The upper half of a toy claw's body also carries its disc launcher; positions are from the magazine's axis (minus is ahead), heights from the seam with the lower half. Underneath it holds 6 mm link journals, 7 long with shoulders 10.5 below the seam, at -77.5/±25 and -51.5/±32 under 60 N each; 5 mm slider pins at 8.5 and 66.5, which stand out of the slider from 5.6 to 1.9 below the seam; two push rods that end at -38.5/±31.5, their tops 8.8 below the seam, and must not rise; and a 21 mm cylinder cap centred on the seam from 110.9 to 121.5, thrusting back with 75 N. Screws, 2.6 mm like all here, come from below at 32.5/±35 and 110.5/±41. A quarter-turn lock cap comes from above at -67.5, with a 10 mm shank, lugs 15.2 x 4 and a 26 mm head that seats 5.2 above the seam. Side blocks on both flanks, 41 out, hook in with 2 mm thick keys at 68.5 and 85.5, whose necks reach 3 above the seam. On top, 15 up, sit a launcher base 84.8 wide over its 7.1 mm edges at -4 to 6.5, held by its hood's screws at 23.5/±34 and 34.5/±23, a cradle screwed at 92.5/±31 with 3 mm pegs at 48.5/0 and 100.5/0, a 5 mm button stem at 40.5/-38, and a selector that lifts 8 mm on a 3 x 21.6 gate at 20 to 23, 16 deep, and two 8 x 2.2 guides at ±22.2 to 24.4, 22 deep; we need 60,000 a year.

Everything here hangs from a roof or stands on it, so I mould a 1.8 mm ABS shell with posts reaching down from the ceiling.

The link posts hang from the nose's roof, 6.5 above the seam, and are cored up to 5.9. With 60 N about 13 mm below the core's end, a 9.7 mm post with a 5.2 mm core sees 60 × 13 / 81 = 9.6 MPa, which ABS carries.

The selector must not tilt as it lifts. Its gate and guides run with 0.2 mm of play in sleeves that reach 8 and 14 mm below the deck's top, and they still fill these when lifted.

Two hooks reach 4 mm inward over the launcher base's edges, so the base slides in from the front and needs no screws of its own there. The mould's core passes through the deck under each hook, which saves a slide.

Two ribs locate the cylinder's cap, and the rear one takes its thrust.

The model, in CadQuery:

```python
"""Upper deck. z = 0 is the seam; the magazine's axis stands at x = 11.5, y = 0, and the nose points to -x.
SEAM_Z, DECK_Z, JAW_Z, PUSH_ROD_Z and SLIDER_Z count from 119 below the seam."""

import math
import cadquery as cq

WALL, DRAFT, PLAY = 1.8, 1, 0.2
PILOT = 2.1
CLEARANCE = 3
BOSS = 5.6
PEG = 3
LEAD_IN = 0.6
MAGAZINE_LIFT = 8
SEAM_Z, DECK_Z = 119, 134
PIVOT_X, PIVOT_Y, JAW_Z = -66, 25, 105  # post of the right jaw's front link
LINK_STEP = (26, 7)
CRANK_X, CRANK_Y = PIVOT_X + LINK_STEP[0], PIVOT_Y + LINK_STEP[1]
MAGAZINE_X = 11.5
CLAW_X = 124
BARREL_D = 16
CAP_WALL = 1.6
CAP_SKIRT = 9
SEAT_R, RIB = BARREL_D / 2 + 0.3, 1.4
DECK_TOP = DECK_Z - SEAM_Z
NOSE_TOP = 9.5
NOSE_RECESS = 8.3
FLANK_Y, WAIST_Y, SHOULDER_X, WAIST_X, TAIL_X, TAIL_END = 50, 41, 60, 64, 108, 136
MOUTH_X, LOCK_X, BROW = -31.5, -56, 2
NOSE = [(-83, 0, 100), (-65.5, 48, 8), (-33, 48.5), (-27, FLANK_Y)]
NOSE_PANEL = [(-86, 21), (-34, 26), (-34, -26), (-86, -21)]
NOSE_SETBACK = 0.7  # the panel runs on down the front slope
TAIL = [(WAIST_X, WAIST_Y), (TAIL_X - 1, WAIST_Y), (TAIL_X + 1, FLANK_Y), (TAIL_END, FLANK_Y)]
DECK_SCREWS = [(44, 35), (44, -35)]
TRAY_SCREWS = [(122, 41), (122, -41)]
TAIL_LUG, TAIL_LUG_HALF = (TAIL_END - 3.8, TAIL_END - 0.3, FLANK_Y - 1, FLANK_Y + 1.2), 3.5
GUIDE_XS, GUIDE_D = (20, 78), 5
PIVOT_D = 6
JOURNAL = 7
POST_D = 9.6
LINK_HUB = 7
PIVOTS, CRANK_PIVOTS = [(PIVOT_X, PIVOT_Y), (PIVOT_X, -PIVOT_Y)], [(CRANK_X, CRANK_Y), (CRANK_X, -CRANK_Y)]
HOOK_XS, HOOK_Y, HOOK_TIP, HOOK_UNDER = (8.5, 17), 42.6, 38.6, 7.2
BLOCK_Z = 0.5
BLOCK_XS = (80, 97)
KEY = 2
KEY_NECK = 5
CLAW_RIBS = (CLAW_X - CAP_WALL - PLAY - RIB, CLAW_X + CAP_SKIRT + PLAY)
LOCK_D = 26
LOCK_SHANK = 10
LUG_R = 7.6
LUG_WIDTH = 4
BUTTON_AT, BUTTON_D, BUTTON_SEAT = (52, -38), 15, 1.5
BUTTON_STEM = 5
BUTTON_GRIP = 8
NOSE_LOCK_Z = 5.2
LINK = 4
SLIDER = 3
PUSH_ROD_Z = JAW_Z + LINK / 2 + PLAY
SLIDER_Z = PUSH_ROD_Z + SLIDER + PLAY
GATE_XS = (20, 23)
GATE_HALF = 10.8
GATE_DROP = 16
GUIDE_HALF, GUIDE_YS, GUIDE_DROP, SLEEVE = 4, (22.2, 24.4), 22, 1.5
HOOD_SCREWS = [(35, 34), (35, -34), (46, 23), (46, -23)]
CRADLE_SCREWS = [(104, 31), (104, -31)]
CRADLE_PEGS = [(60, 0), (112, 0)]


def outline(corners, z, inset, most):
    """A wire at z through corners (x, y) or (x, y, radius), set in by inset. A radius that would vanish at the inset most is left sharp."""
    points = [cq.Vector(c[0], c[1], z) for c in corners]
    sense = math.copysign(1, sum(a.cross(b).z for a, b in zip(points, points[1:] + points[:1])))
    ends = []
    for k, corner in enumerate(corners):
        come = (points[k] - points[k - 1]).normalized()
        go = (points[(k + 1) % len(points)] - points[k]).normalized()
        turn = math.atan2(come.cross(go).z, come.dot(go))
        at = points[k] + cq.Vector(0, 0, sense).cross(come + go) * (inset / (1 + come.dot(go)))
        if len(corner) > 2 and corner[2] - most > 0.1:
            r = corner[2] - inset
            run = r * math.tan(abs(turn) / 2)
            ends.append((at - come * run, at + (go - come).normalized() * (r / math.cos(turn / 2) - r), at + go * run))
        else:
            ends.append((at,))
    edges = []
    for here, there in zip(ends, ends[1:] + ends[:1]):
        if len(here) == 3:
            edges.append(cq.Edge.makeThreePointArc(*here))
        if (there[0] - here[-1]).Length > 1e-5:
            edges.append(cq.Edge.makeLine(here[-1], there[0]))
    return cq.Wire.assembleEdges(edges)


def box(x0, x1, y0, y1):
    return [(x0, y0), (x1, y0), (x1, y1), (x0, y1)]


def flip(corners):
    return [(x, -y, *r) for x, y, *r in corners]


def whole(half):
    """Both sides of an outline that is symmetric about y = 0."""
    return half + flip([c for c in half if c[1]])[::-1]


def prism(corners, z0, z1, draft=DRAFT, edge=0.0, wall=0.0):
    """A drafted extrusion with a chamfer of edge round its far face. With wall: the room inside it."""
    way = math.copysign(1, z1 - z0)
    z1, edge = z1 - way * wall, max(edge - 0.6 * wall, 0)
    lean = (abs(z1 - z0) - edge) * math.tan(math.radians(draft))
    levels = [(z0, wall), (z1 - way * edge, wall + lean)]
    if edge:
        levels.append((z1, wall + lean + edge))
    most = max(inset for _, inset in levels)
    return cq.Workplane(obj=cq.Solid.makeLoft([outline(corners, z, inset, most) for z, inset in levels], True))


def posts(places, d, z0, z1, draft=0.5):
    """Rounds of diameter d at z0 that taper toward z1."""
    length, start, way = abs(z1 - z0), cq.Vector(0, 0, z0), cq.Vector(0, 0, math.copysign(1, z1 - z0))
    if draft:
        pin = cq.Solid.makeCone(d / 2, d / 2 - length * math.tan(math.radians(draft)), length, start, way)
    else:
        pin = cq.Solid.makeCylinder(d / 2, length, start, way)
    return cq.Workplane().pushPoints(places).eachpoint(lambda at: pin.moved(at))


def holes(places, d, z0, z1, draft=0.0):
    return posts(places, d, z0, z1, draft)


def turned(profile, places):
    """The profile (r, z) revolved about an upright axis at each place."""
    body = cq.Workplane("XZ").polyline(profile).close().revolve(360, (0, 0), (0, 1)).val()
    return cq.Workplane().pushPoints(places).eachpoint(lambda at: body.moved(at))


def sockets(places, d, depth, mouth, end):
    """Bores with a lead-in, tapered like their journals of diameter d; beyond depth they are cored narrower."""
    r, way = (d + PLAY) / 2, math.copysign(1, end - mouth)
    return turned([(0, mouth), (r + LEAD_IN, mouth), (r, mouth + way * LEAD_IN), (r - depth / 100, mouth + way * depth), (r - 0.3, mouth + way * depth), (r - 0.5, end), (0, end)], places)


def facets(points):
    """The faceted body between these six points and their likes on the other side of y = 0.
    They run up the front, back along the top and down the rear; the second stands out only sideways."""
    likes = [(x, -y, z) for x, y, z in points]
    polygons = [[side[k] for k in ks] for side in (points, likes) for ks in ((0, 1, 2), (0, 1, 4, 5), (1, 2, 3, 4))]
    polygons += [[points[a], points[b], likes[b], likes[a]] for a, b in ((0, 2), (2, 3), (3, 4), (4, 5), (5, 0))]
    faces = [cq.Face.makeFromWires(cq.Wire.makePolygon([cq.Vector(*p) for p in polygon], close=True)) for polygon in polygons]
    return cq.Workplane(obj=cq.Solid.makeSolid(cq.Shell.makeShell(faces)))


def keyhole(at, z0, z1):
    """The opening that a lock cap's shank and lugs pass, with the lugs along x."""
    plane = cq.Workplane("XY", origin=(*at, z0))
    lugs = plane.rect(2 * (LUG_R + PLAY), LUG_WIDTH + 2 * PLAY).extrude(z1 - z0)
    return plane.circle(LOCK_SHANK / 2 + PLAY).extrude(z1 - z0).union(lugs)


def hook_window():
    """The steel that forms a deck hook's underside passes through the deck here."""
    return prism(box(HOOK_XS[0] - 0.3, HOOK_XS[1] + 0.3, HOOK_TIP - 0.2, HOOK_Y), DECK_TOP - WALL, DECK_TOP + HOOK_UNDER, 0.6)


def claw_seat(body, root):
    """The claw cylinder's cap lies between two ribs."""
    for x in CLAW_RIBS:
        body = body.union(prism(box(x - 0.05, x + RIB + 0.05, -14, 14), root, 0, draft=0.5))
    start = CLAW_RIBS[0] - 1
    return body.cut(cq.Workplane("YZ", origin=(start, 0, 0)).circle(SEAT_R).extrude(TAIL_END + 1 - start))


def selector_tongues(spare):
    """Outline, with spare all round, and depth of the selector's gate and of its two guides."""
    gate = box(GATE_XS[0] - spare, GATE_XS[1] + spare, -GATE_HALF - spare, GATE_HALF + spare)
    guide = box(-GUIDE_HALF - spare, GUIDE_HALF + spare, GUIDE_YS[0] - spare, GUIDE_YS[1] + spare)
    return [(gate, GATE_DROP), (guide, GUIDE_DROP), (flip(guide), GUIDE_DROP)]


def key_notches(body, depth):
    """For the side blocks' keys, which stand partly in this deck and partly in the body's lower half."""
    for x in BLOCK_XS:
        notch = prism(box(x - KEY / 2 - 0.3, x + KEY / 2 + 0.3, WAIST_Y - 4, WAIST_Y + 1), 0, depth, draft=3)
        body = body.cut(notch.mirror("XZ", union=True))
    return body


plan = whole(NOSE + [(SHOULDER_X, FLANK_Y)] + TAIL)
nose = whole([(-81.5, 0, 100), (-64.4, 46.6, 8), (-20, 46.6)])
mouth = whole([(-80, 0, 100), (-63.6, 45.6, 6), (-20, 45.6)])
back = whole([(-45, 0, 150), (-35.5, 47.2), (SHOULDER_X - 1.5, 47.2), (WAIST_X - 0.2, WAIST_Y - 0.4), (TAIL_X - 0.7, WAIST_Y - 0.4), (TAIL_X + 1.3, FLANK_Y - 0.4), (TAIL_END - 0.4, FLANK_Y - 0.4)])
ceiling, guides = DECK_TOP - WALL + 0.2, [(x, 0) for x in GUIDE_XS]

deck = (
    prism(plan, 0, 2.6, edge=0.6)
    .union(prism(nose, 1.5, NOSE_TOP, draft=18, edge=0.4))
    .cut(prism(NOSE_PANEL, NOSE_TOP + 0.1, NOSE_RECESS, draft=30))
    .cut(prism(NOSE_PANEL, NOSE_TOP + 0.1, 2.6, 30).cut(prism(nose, 1.5, NOSE_TOP + 2, 18, wall=NOSE_SETBACK)))
    .union(prism(back, 1.5, DECK_TOP, edge=3.2))
)
# stepped cheeks on the flanks
deck = deck.union(facets([(-32, 48.4, 1), (-27, 48.2, 9), (-26.5, 46.5, 10), (0, 46.5, 10), (0, 48.2, 9), (0, 48.4, 1)]))
deck = deck.union(facets([(-25, 49.7, 1), (-9, 49.4, 11.5), (-7.5, 45.5, 14.9), (SHOULDER_X - 3, 45.5, 14.9), (SHOULDER_X - 0.6, 49.4, 11.5), (SHOULDER_X - 0.3, 49.7, 1)]))
deck = (
    deck.union(turned([(0, 11), (BUTTON_D / 2 + 1.6, 11), (BUTTON_D / 2 + 1.5, DECK_TOP - 0.5), (BUTTON_D / 2 + 1, DECK_TOP + BUTTON_SEAT), (0, DECK_TOP + BUTTON_SEAT)], [BUTTON_AT]))
    .union(prism(box(*TAIL_LUG), 0, TAIL_LUG_HALF, edge=0.5).mirror("XZ", union=True))
    .cut(prism(mouth, 0, 2.5))
    .cut(prism(nose, 2, NOSE_TOP - 0.8, draft=18, wall=WALL + 0.4))
    .cut(prism(back, 0, DECK_TOP, edge=3.2, wall=WALL))
    .cut(prism(whole([(-22, 44), (-8, 47.5), (SHOULDER_X - 3, 47.5), (SHOULDER_X - 2, 44)]), 0, DECK_TOP - WALL - 0.2, edge=2.6))
)
# the brow hangs over the mouth
brow = prism(plan, 0, -BROW).cut(prism(mouth, 0, -BROW, -DRAFT)).intersect(prism(box(-90, MOUTH_X - 0.4, -60, 60), 0, -BROW))
deck = deck.union(brow)
# seat of the lock cap
deck = (
    deck.union(posts([(LOCK_X, 0)], LOCK_D + 4.4, NOSE_RECESS - 1, NOSE_LOCK_Z - WALL, draft=3))
    .cut(holes([(LOCK_X, 0)], LOCK_D + 1, NOSE_TOP, NOSE_LOCK_Z, draft=2))
    .cut(keyhole((LOCK_X, 0), 0, NOSE_TOP))
)
# sockets for the links' journals and the slider's guides, and ribs that hold the push rods down
hub, slider = JAW_Z + LINK_HUB / 2 + PLAY - SEAM_Z, SLIDER_Z + SLIDER + PLAY - SEAM_Z
under_skin = (
    prism(nose, 1.5, NOSE_RECESS, 18, wall=0.8)
    .union(prism(back, 1.5, DECK_TOP, edge=3.2, wall=1))
    .union(prism(mouth, 1.5, hub, 0))
)
deck = (
    deck.union(under_skin.intersect(posts(PIVOTS + CRANK_PIVOTS, POST_D + 0.2, ceiling, hub)))
    .cut(sockets(PIVOTS + CRANK_PIVOTS, PIVOT_D, JOURNAL + 0.4, hub, NOSE_RECESS - 2.4))
    .union(posts(guides, POST_D - 0.6, ceiling, slider))
    .cut(sockets(guides, GUIDE_D, 4, slider, ceiling - 1))
    .union(prism(box(CRANK_X + 3.6, CRANK_X + 24, 29.2, 30.8), ceiling, SLIDER_Z - SEAM_Z, draft=0.5).mirror("XZ", union=True))
    .union(posts(DECK_SCREWS + TRAY_SCREWS, BOSS, ceiling, 0))
    .cut(holes(DECK_SCREWS + TRAY_SCREWS, PILOT, 0, 12, draft=0.6))
    .cut(holes(HOOD_SCREWS + CRADLE_SCREWS, CLEARANCE, 10, DECK_TOP))
    .cut(holes(CRADLE_PEGS, PEG + PLAY, 10, DECK_TOP))
)
deck = claw_seat(deck, ceiling)
for (sleeve, drop), (opening, _) in zip(selector_tongues(PLAY + SLEEVE), selector_tongues(PLAY)):  # sleeves that keep the magazine upright over its whole lift
    foot = DECK_TOP - drop + MAGAZINE_LIFT
    deck = deck.union(prism(sleeve, ceiling, foot, 0.5).translate((MAGAZINE_X, 0, 0)))
    deck = deck.cut(prism(opening, DECK_TOP, foot, 0.5).translate((MAGAZINE_X, 0, 0)))
# hooks for the launcher
catch = DECK_TOP + BUTTON_SEAT - BUTTON_GRIP + 0.1
deck = (
    deck.union(prism(box(*HOOK_XS, HOOK_Y - 0.3, HOOK_Y + 2.2), DECK_TOP - 0.5, DECK_TOP + HOOK_UNDER, draft=0.5).mirror("XZ", union=True))
    .union(prism(box(HOOK_XS[0] + 0.1, HOOK_XS[1] - 0.1, HOOK_TIP + 0.1, HOOK_Y + 2.1), DECK_TOP + HOOK_UNDER, DECK_TOP + HOOK_UNDER + WALL, edge=0.6).mirror("XZ", union=True))
    .cut(hook_window().mirror("XZ", union=True))
    .union(posts([BUTTON_AT], BUTTON_STEM + 3.2, ceiling, catch))
    .cut(holes([BUTTON_AT], BUTTON_STEM + PLAY + 0.15, DECK_TOP + BUTTON_SEAT, catch, draft=0.6))
)
deck = key_notches(deck, BLOCK_Z + KEY_NECK / 2 + PLAY)

result = deck
```
